A robot's warning beacon needs its lid, which also carries a dome camera. Heights count from the beacon's foot. A fluted tube lens, 112 mm outside, 104.4 mm bore and 34 mm high, stands on the base at 21 mm and must carry no load. Inside it the base's top is at 25.5 mm, with three M3 screws from below on a 20.5 mm radius at 40°, 140° and 270°, and a 34 mm cable hole. A ring-shaped light board fills the base from 50 mm diameter outward; its 2 mm lead must get to that hole, at 90°. A cone reflector, bored to suit, is bonded under the lid. The camera has an M20 barrel 14 mm long, and a 3 mm clocking pin 14.5 mm off-centre. Rain, -20 to 50 °C, and jolts of 104 m/s². One a robot, 30 a year.

The lens may carry nothing, so the lid stands on a stem of its own. The stem is 48 mm across, which passes inside the light board and reflector, and rests on the base at 25.5 mm. The lid's underside is at 55.3 mm; the lens ends at 55 mm, so it has 0.3 mm of play and floats on its seals.

A 104 mm spigot centres the lens. Its groove, 102 mm at the floor, leaves 1.2 mm for an O-ring of 1.5 mm cord: a squeeze of 20%.

The stem's bore is 34 mm, like the base's, for the camera's cable. Its 7 mm wall takes three M3 threads, unevenly spaced so that the lid fits one way only. That keeps the 7 mm side port at 90°, toward the board's lead, and the camera's pin hole in line. The top is 7.5 mm thick round the 20.5 mm camera hole, so the barrel reaches through to its nut.

All main faces are round, so it is turned from 6061-T6 bar, drilled and anodised.

The part in CadQuery (millimetres):

```python
"""Beacon cap. The lid of the beacon, whose hollow stem is screwed to the base from below; the lens stands between the two on O-rings."""

import math
import cadquery as cq

PITCH = {3: 0.5, 4: 0.7, 5: 0.8, 6: 1, 10: 1.5}
GLAND_HOLE = 20.5
BOND = 0.4  # the spigot is this much smaller than the lens's bore
LEAD = 0.5  # lead-in chamfers
CAMERA_PIN_AT, CAMERA_PIN, CAMERA_PIN_HOLE = (0, 14.5), (3, 4), 3.2  # clocks each camera
BEACON_D = 112
BEACON_SEAT = 21
BEACON_LENS_H = 34
BEACON_CAP_T = 3
BEACON_BORE = 104.4
BEACON_SPIGOT = 4.5
LENS_RING = (102, 1.5)
LENS_GROOVE_W = 2
LENS_GROOVE_FROM = 1.2
LENS_PLAY = 0.3
CAP_STEM_D, CAP_BORE, CAP_SCREW_R, CAP_SCREW_ANGLES, CAP_TAP = 48, 34, 20.5, (40, 140, 270), 10  # the cap fits one way only
BEACON_PORT = (7, 30.5)


def polar(radius, angle):
    return radius * math.cos(math.radians(angle)), radius * math.sin(math.radians(angle))


def drilled(plane, points, diameter, depth):
    """Pins to cut holes with, along a plane's normal."""
    return plane.pushPoints(points).circle(diameter / 2).extrude(depth, combine=False)


BEACON_FLOOR, BEACON_ROOF = BEACON_SEAT + BEACON_SPIGOT, BEACON_SEAT + BEACON_LENS_H + LENS_PLAY
BEACON_TOP, CAP_CEILING, SPIGOT_R = BEACON_ROOF + BEACON_CAP_T, BEACON_ROOF - BEACON_SPIGOT, (BEACON_BORE - BOND) / 2
CAP_SCREW_AT = [polar(CAP_SCREW_R, angle) for angle in CAP_SCREW_ANGLES]
LENS_GROOVE = (BEACON_ROOF - LENS_GROOVE_FROM - LENS_GROOVE_W, BEACON_ROOF - LENS_GROOVE_FROM)
BEACON_CAP_OUTSIDE = [
    (CAP_STEM_D / 2 - LEAD, BEACON_FLOOR),
    (CAP_STEM_D / 2, BEACON_FLOOR + LEAD),
    (CAP_STEM_D / 2, CAP_CEILING),
    (SPIGOT_R - LEAD, CAP_CEILING),
    (SPIGOT_R, CAP_CEILING + LEAD),
    (SPIGOT_R, LENS_GROOVE[0]),
    (LENS_RING[0] / 2, LENS_GROOVE[0]),
    (LENS_RING[0] / 2, LENS_GROOVE[1]),
    (SPIGOT_R, LENS_GROOVE[1]),
    (SPIGOT_R, BEACON_ROOF),
    (BEACON_D / 2, BEACON_ROOF),
    (BEACON_D / 2, BEACON_TOP - LEAD),
    (BEACON_D / 2 - LEAD, BEACON_TOP),
]

top = cq.Workplane("XY", origin=(0, 0, BEACON_TOP))
floor = cq.Workplane("XY", origin=(0, 0, BEACON_FLOOR))
port_seat = cq.Workplane("XZ", origin=(0, CAP_STEM_D / 2, BEACON_PORT[1]))

cap = (
    cq.Workplane("XZ")
    .polyline([
        (GLAND_HOLE / 2, CAP_CEILING),
        (CAP_BORE / 2, CAP_CEILING),
        (CAP_BORE / 2, BEACON_FLOOR),
        *BEACON_CAP_OUTSIDE,
        (GLAND_HOLE / 2, BEACON_TOP),
    ])
    .close()
    .revolve(360, (0, 0, 0), (0, 1, 0))
    .cut(drilled(top, [CAMERA_PIN_AT], CAMERA_PIN_HOLE, -CAMERA_PIN[1]))
    .cut(drilled(port_seat, [(0, 0)], BEACON_PORT[0], CAP_STEM_D / 2))
    # Blind threads, over a tap drill that goes three pitches deeper.
    .cut(drilled(floor, CAP_SCREW_AT, 3, CAP_TAP))
    .cut(drilled(floor, CAP_SCREW_AT, 3 - PITCH[3], CAP_TAP + 3 * PITCH[3]))
)

result = cap
```
